This plate joins the two sides of a small robot hand and carries the gripper: a servo on top and two fingers below. Distances run forward from the wrist axis, on the hand's centre line. The side plates are 3 mm thick with 32 mm between them, and each has a slot of 11.2 × 3.2 mm centred at 36.5 and a 3.2 mm hole at 26.5 for an M3 × 8 screw from outside. The servo's case, 22.8 × 12.2 mm, passes down through the plate centred at 49, and its collar has four M3 screws at 49 ± 14.5, 8.5 to either side. The fingers turn on M3 screws at 74, 9 to either side. At stall the servo gives 0.18 N m, and its linkage pushes a finger with 7.6 N. No screw may cross the hand; 300 a year.

The side plates must be held without a through screw, so each gets a tab and a screw into the palm's edge. The palm is laser-cut from 3 mm acrylic, which fits the slots with 0.2 mm of play.

The tabs are 11 mm long and reach flush with the outer faces; 0.4 mm chamfers help them in. Behind each tab a 3.2 mm slot takes the screw, and a cross pocket of 5.7 × 2.6 mm, 2.5 mm in from the edge, traps an M3 nut. The screw reaches 5 mm in, right through that nut.

The window is 23.2 × 12.3 mm, and its long sides take the servo's torque. The collar and finger holes are drilled out and tapped M3.

Ahead of 45 mm the palm narrows from 32 to 24 mm, which still leaves 1.5 mm beside the finger holes.

The part in build123d (millimetres):

```python
"""Palm. Each side plate is drawn against its edge by a screw and a captive nut, behind the tab."""

from build123d import *

T = 3  # cast acrylic sheet, picked to measure 2.9 to 3.05
CLEAR_D = 3.2  # M3 passes
TAPPED_D = 3  # M3, drilled out of a cut pilot hole and tapped
LEAD_IN = 0.4  # chamfer on the tabs
SPLINE_TOP = 12
DRIVEN_Z = SPLINE_TOP - T
WINDOW = (23.2, 12.3)
TAB_L = 11
T_SLOT_DEPTH = 6
NUT_POCKET = (5.7, 2.6)
NUT_POCKET_Z = 2.5
ARM_GAP = 14  # half of it lies between the robot arm's mid-plane and the nearer side plate
SERVO_Y = ARM_GAP / 2 + SPLINE_TOP  # from that mid-plane to the outer face of the plate that holds the wrist's servo
HAND_SCREW_X = 26.5  # into a nut in the palm
HAND_TAB_X = 36.5
HAND_FAR_Y = SERVO_Y - T + DRIVEN_Z
HAND_GAP = HAND_FAR_Y + ARM_GAP / 2
PALM_REAR = 21
PALM_SHOULDER = 45  # where the palm narrows
PALM_FRONT = 77.5
PALM_W = 24
PALM_R = 3
GRIP_SERVO_X = 49
GRIP_SCREW_PITCH = (29, 17)
MODULE = 1.5
TEETH = 12
FINGER_X = 74
FINGER_Y = MODULE * TEETH / 2


def holes(d, *places):
    """Round holes in the sketch that is being drawn."""
    with Locations(*places):
        Circle(d / 2, mode=Mode.SUBTRACT)


def t_slot():
    """Way for a screw into the edge of a plate, and the pocket for its nut; the edge lies on y = 0."""
    Rectangle(CLEAR_D, 2 * T_SLOT_DEPTH, mode=Mode.SUBTRACT)
    with Locations((0, NUT_POCKET_Z + NUT_POCKET[1] / 2)):
        Rectangle(*NUT_POCKET, mode=Mode.SUBTRACT)


def grip_screw_places(x=0):
    return [(x + i * GRIP_SCREW_PITCH[0] / 2, j * GRIP_SCREW_PITCH[1] / 2) for i in (-1, 1) for j in (-1, 1)]


PALM_SLOTS = [Pos(HAND_SCREW_X, -HAND_GAP / 2), Pos(HAND_SCREW_X, HAND_GAP / 2) * Rot(0, 0, 180)]

with BuildPart() as palm:
    with BuildSketch() as outline:
        with Locations((PALM_REAR, 0)):
            Rectangle(PALM_FRONT - PALM_REAR, PALM_W, align=(Align.MIN, Align.CENTER))
            Rectangle(PALM_SHOULDER - PALM_REAR, HAND_GAP, align=(Align.MIN, Align.CENTER))
        fillet(outline.vertices().group_by(Axis.X)[-1], PALM_R)
        with Locations((HAND_TAB_X, 0)):
            Rectangle(TAB_L, HAND_GAP + 2 * T)
        tabs = outline.vertices().group_by(Axis.Y)
        chamfer(tabs[0] + tabs[-1], LEAD_IN)
        with Locations(*PALM_SLOTS):
            t_slot()
        with Locations((GRIP_SERVO_X, 0)):
            Rectangle(*WINDOW, mode=Mode.SUBTRACT)
        holes(TAPPED_D, *grip_screw_places(GRIP_SERVO_X), (FINGER_X, -FINGER_Y), (FINGER_X, FINGER_Y))
    extrude(amount=T)

result = palm.part
```
